Each pole of a motor relay has an upright steel bimetal strip, 6 x 1 mm. Design the piece that holds its root in the plastic case and brings in 4 A. Measure from the strip's middle and root line, in mm.

- Strip: 5 of its length, below the root line, is for joining. It pushes sideways with 1.5 N, 35 above the root.
- Case socket: 1.42 wide, from 5 below to 9.66 above the root. It opens 7 behind (9 from 1.5 above the root) and ends 14.5 behind, with its lower corner cut off 4.5 at 45°.
- Copper pin: 2 thick, upright, 11.7 in front, starting 2 above the root, on the face away from the strip.
- Cover: a rib 13.1 in front, 3 to 7.5 above the root. Its wall slopes from 8.8 in front, 6.5 below, to 16 in front, 2.1 above.

The strip's tip must be adjustable sideways after fitting. It runs 150 K above the cabinet's 55 °C. 600,000 a year.

Any tilt at the root is multiplied at the strip's tip, so the grip in the case comes first. The tang is 14.5 mm high and 1.5 mm thick in a 1.42 mm socket. Two teeth, 0.2 mm proud, bite its upper wall.

The strip's push twists the 5 x 1.5 mm bar between strip and socket. The torque is 1.5 x 37.5 = 56 N mm, and the stress 56 / (0.27 x 5 x 1.5²) = 18 MPa. The same bar allows adjustment: 4 mm of it is free, and turning the strip's welded root with a forked tool, over the 2.5 mm of strip and support together, sets the tip. The front lug is no place for the tool: its neck is only 3.2 mm wide and is bent as well as twisted, so it would yield at about 60% of the bar's torque and leave the tip almost where it was.

That lug is 5 x 6 mm, for the pin's joint, and the cover's rib stands 0.1 mm before it to keep the support in. A straight bar would hit the cover's sloping wall, so the neck rises at 45°.

Stainless steel 430 welds to the steel strip and draws far less heat from its root than brass would. The flat outline is simply blanked and tumbled, with no bends.

CAD program (FreeCAD, mm):

```python
"""Support."""

import math

import FreeCAD as App
import Part
from FreeCAD import Vector

TOOTH = 0.2
STRIP_T = 1
ROOT_LAP = 5
SUPPORT_T = 1.5
TANG_Y = (9, 14.5)
TANG_TOP = 9.5


def poly(x, *corners):
    """A closed outline in the YZ plane at x; a third number is that corner's radius."""
    points = [Vector(x, c[0], c[1]) for c in corners]
    bends = []
    for i, corner in enumerate(corners):
        point = points[i]
        if len(corner) < 3:
            bends.append((point,))
            continue
        radius = corner[2]
        back = (points[i - 1] - point).normalize()
        ahead = (points[(i + 1) % len(points)] - point).normalize()
        half = back.getAngle(ahead) / 2
        setback = radius / math.tan(half)
        middle = point + (back + ahead).normalize() * (radius / math.sin(half) - radius)
        bends.append((point + back * setback, middle, point + ahead * setback))
    edges = []
    for i, bend in enumerate(bends):
        edges.append(Part.LineSegment(bends[i - 1][-1], bend[0]).toShape())
        if len(bend) == 3:
            edges.append(Part.Arc(*bend).toShape())
    return Part.Face(Part.Wire(edges))


def teeth(side, edge, start):
    """Two saw teeth on a stamped edge, which keep it in its slot."""
    return [(side * (edge + rise), start + along) for rise, along in ((TOOTH, 0), (0, 1.3), (TOOTH, 1.3), (0, 2.6))]


SUPPORT_FRONT, TANG_HEEL = -13, [(10, -ROOT_LAP), (TANG_Y[1], -0.5)]
SUPPORT_OUTLINE = [*TANG_HEEL, (TANG_Y[1], TANG_TOP, 0.8), *[(y, z) for z, y in teeth(1, TANG_TOP, TANG_Y[0])][::-1], (TANG_Y[0], 0, 0.6),
                   (-3.5, 0, 0.6), (-8, 4.5, 0.6), (-8, 8, 0.6), (SUPPORT_FRONT, 8, 0.6), (SUPPORT_FRONT, 2, 0.6), (-10, 2, 0.6), (-3, -ROOT_LAP, 0.6)]

support = poly(STRIP_T / 2, *SUPPORT_OUTLINE).extrude(Vector(SUPPORT_T, 0, 0))

result = support
Part.show(result)
```
